Design the shin tube of an above-knee artificial leg. It joins the foot to the knee, and both ends are gripped in slit clamps bored 34.05 mm for the standard 34 mm size.

Heights are from the floor of the lower seat, on which the tube stands. The lower clamp grips from 0 to 48.5 mm. The upper one grips from 85.5 to a stop at 119.5. Two screw heads stand inside the lower end, up to 8 mm high and reaching 14.5 mm from the axis. A battery case of 29 mm diameter hangs down inside from the top to 78.5.

The wearer's 1,226 N can act 128 mm ahead of the tube's axis. Rain and sweat get in. Every gram in the shin is felt in the swing. We need 400 a year, and other wearers will need other lengths.

The clamps fix the outside at 34 mm and the two stops fix the length at 119.5, so the wall and the metal are what I choose.

The screw heads need a bore radius over 14.5 and the battery case one over 14.5 too. A 2 mm wall leaves a 30 mm bore, 0.5 mm clear of both.

The load bends the tube with 1,226 × 0.128 = 157 N m along its whole length. The section modulus is 1,520 mm³, so the stress is 103 MPa. Aluminium 7075-T6 carries that with a wide margin, and the tube weighs about 68 g; steel of the same size would weigh nearly three times as much.

It is sawn from drawn tube, which suits any wearer's length without a tool, and anodised against sweat. Both outer edges have a 0.5 mm chamfer, so that the tube enters the close clamp bores without scraping them.

The model, in build123d:

```python
"""Tube."""

import math
from collections import namedtuple
from build123d import *

Bore = namedtuple("Bore", "at along d depth tap ream flat sink", defaults=(None, False, False, 0))  # tap: size, pitch, depth
UP = (0, 0, 1)
DOWN = (0, 0, -1)
REAM_STOCK, REAM_RUNOUT, POINT = 0.2, 0.6, 140  # drills are 140 degree carbide


def pilot(socket):
    """The drilled hole that a hexagon socket is broached in, with room for its chips."""
    return Bore((0, 0, socket.start), DOWN, round(socket.flats) + (0.05 if socket.flats < 6 else 0.1), socket.start - socket.end + 0.3)


KNEE_HEIGHT = 440
KEEL_TOP = 104
TUBE_D = 34
TUBE_WALL = 2
ADAPTER_FLOOR = 10.5
TUBE_STOP = -206


def contour(points):
    """The steps (start, end, signed radius) round an outline; a fourth number bows the edge that arrives at that point."""
    ends = []
    for before, point, after in zip(points[-1:] + points[:-1], points, points[1:] + points[:1]):
        here, size = Vector(*point[:2]), point[2] if len(point) > 2 else 0
        back, on = (Vector(*before[:2]) - here).normalized(), (Vector(*after[:2]) - here).normalized()
        cut = size / math.tan(math.radians(back.get_angle(on)) / 2) if size > 0 else -size
        ends.append((here + back * cut, here + on * cut, math.copysign(max(size, 0), on.cross(back).Z), point[3] if len(point) > 3 else 0))
    steps = [step for (a, b, radius, _), (c, _, _, bow) in zip(ends, ends[1:] + ends[:1]) for step in ((a, b, radius), (b, c, bow))]
    return [((a.X, a.Y), (b.X, b.Y), radius) for a, b, radius in steps if (b - a).length > 1e-6]


def halved(profile):
    return [(d / 2, *rest) for d, *rest in profile]


def outline(points, plane=Plane.XY):
    with BuildSketch(plane) as sketch:
        with BuildLine():
            for start, end, radius in contour(points):
                RadiusArc(start, end, -radius) if radius else Line(start, end)
        make_face()
    return sketch.sketch


def turned(profile, mode=Mode.ADD):
    revolve(outline(halved(profile), Plane.XZ), Axis.Z, mode=mode)


def bore_profile(bore):
    """A hole as its tools leave it: the drill's point, the reamed or tapped length, the countersink."""
    drill, deep = (bore.d - REAM_STOCK, bore.depth + REAM_RUNOUT) if bore.ream else (bore.d, bore.depth)
    mouth, length = (bore.tap[0], bore.tap[2]) if bore.tap else (bore.d, bore.depth)
    points = [(0, 0), *([(bore.sink, 0), (mouth, (bore.sink - mouth) / 2)] if bore.sink else [(mouth, 0)]), (mouth, length)]
    points += [(drill, length), (drill, deep)] if mouth != drill else []
    return points + [(0, deep + (0 if bore.flat else drill / 2 / math.tan(math.radians(POINT / 2))))]


def drilled(bores):
    for bore in bores:
        frame = Plane(bore.at, z_dir=bore.along)
        revolve(outline(halved(bore_profile(bore)), Plane(bore.at, frame.x_dir, -frame.y_dir)), Axis(bore.at, bore.along), mode=Mode.SUBTRACT)


def hexagon(flats, plane=Plane.XY):
    with BuildSketch(plane) as sketch:
        RegularPolygon(flats / 2, 6, major_radius=False)
    return sketch.sketch


def broached(socket):
    drilled([pilot(socket)])
    extrude(hexagon(socket.flats, Plane.XY.offset(socket.end)), socket.start - socket.end, dir=UP, mode=Mode.SUBTRACT)


TUBE_LENGTH = KNEE_HEIGHT + TUBE_STOP - KEEL_TOP - ADAPTER_FLOOR
profile = [(TUBE_D - 2 * TUBE_WALL, 0), (TUBE_D, 0, -0.5), (TUBE_D, TUBE_LENGTH, -0.5), (TUBE_D - 2 * TUBE_WALL, TUBE_LENGTH)]
bores = ()
socket = None

with BuildPart() as piece:
    turned(profile)
    drilled(bores)
    if socket:
        broached(socket)

result = piece.part
```
